- A short column under a gym seat. The row cable also passes through it.
- Datum: the column's foot, on its centre line. "Ahead" means toward the user.
- Foot: welded on a flat steel saddle. Head: welded under a 50 mm square seat arm, 275 mm up.
- Row pulley: 114 mm across and 22 mm wide, axle 90 mm up and 63 mm ahead. It has to reach into the column.
- Two 3 mm cheeks carry that pulley. They are welded to the column's front, 25 mm apart inside, and end in flat edges 38 mm behind the axle.
- The cable leaves the pulley 37.5 mm up and runs straight back. Its eye, 24 mm across and 6 mm thick, must be threaded through.
- Load: 1,350 N down, up to 103 mm ahead.
- 2,000 a year, indoors.

The arm above suggests the section: 50 mm square tube in S235, sawn 275 mm long, with a 2.5 mm wall. The cheeks' flat edges then meet its front face 25 mm ahead of the centre line.

The front window is 24 mm wide, which gives the pulley 1 mm a side and stays just inside the cheeks. It runs from 20 to 139 mm up, to take the rim and the cable below it. The rear window only passes the cable and its eye, so it is 28 mm wide and ends at 62 mm. Both are milled with 6 mm corner radii, so that no sharp notch is left.

Low down, both windows weaken the same section. If the post alone took the seat's overhang, it would see 1,350 × 103 / 3,950 mm³ = 35 MPa, so the thin wall is enough. The post is welded into the seat frame and powder-coated with it.

The model, in CadQuery:

```python
"""Seat post."""

import cadquery as cq

TUBE = 50
WALL = 2.5
CORNER = 4
SHEET = 3
BASE_Z = 37
BASE_TOP = BASE_Z + TUBE / 2
SADDLE_TOP = BASE_TOP + SHEET
WINDOW_R = 6
CABLE_WINDOW = (28, 85, 127)  # width, bottom, top
PULLEY_WINDOW = (24, 85, 204)
ARM_Z = 365


def window(y, size):
    """The cutter for a window through the wall at y of the post."""
    width, bottom, top = size
    return (
        cq.Workplane("XY")
        .box(width, TUBE / 2, top - bottom)
        .edges("|Y")
        .fillet(WINDOW_R)
        .translate((0, y, (bottom + top) / 2 - SADDLE_TOP))
    )


def box_tube(width, height, length, wall=WALL):
    bore = (
        cq.Workplane("XY")
        .rect(width - 2 * wall, height - 2 * wall)
        .extrude(length)
        .edges("|Z")
        .fillet(CORNER - wall)
    )
    return (
        cq.Workplane("XY")
        .rect(width, height)
        .extrude(length)
        .edges("|Z")
        .fillet(CORNER)
        .cut(bore)
    )


result = (
    box_tube(TUBE, TUBE, ARM_Z - TUBE / 2 - SADDLE_TOP)
    .cut(window(-TUBE / 2, PULLEY_WINDOW))
    .cut(window(TUBE / 2, CABLE_WINDOW))
)
```
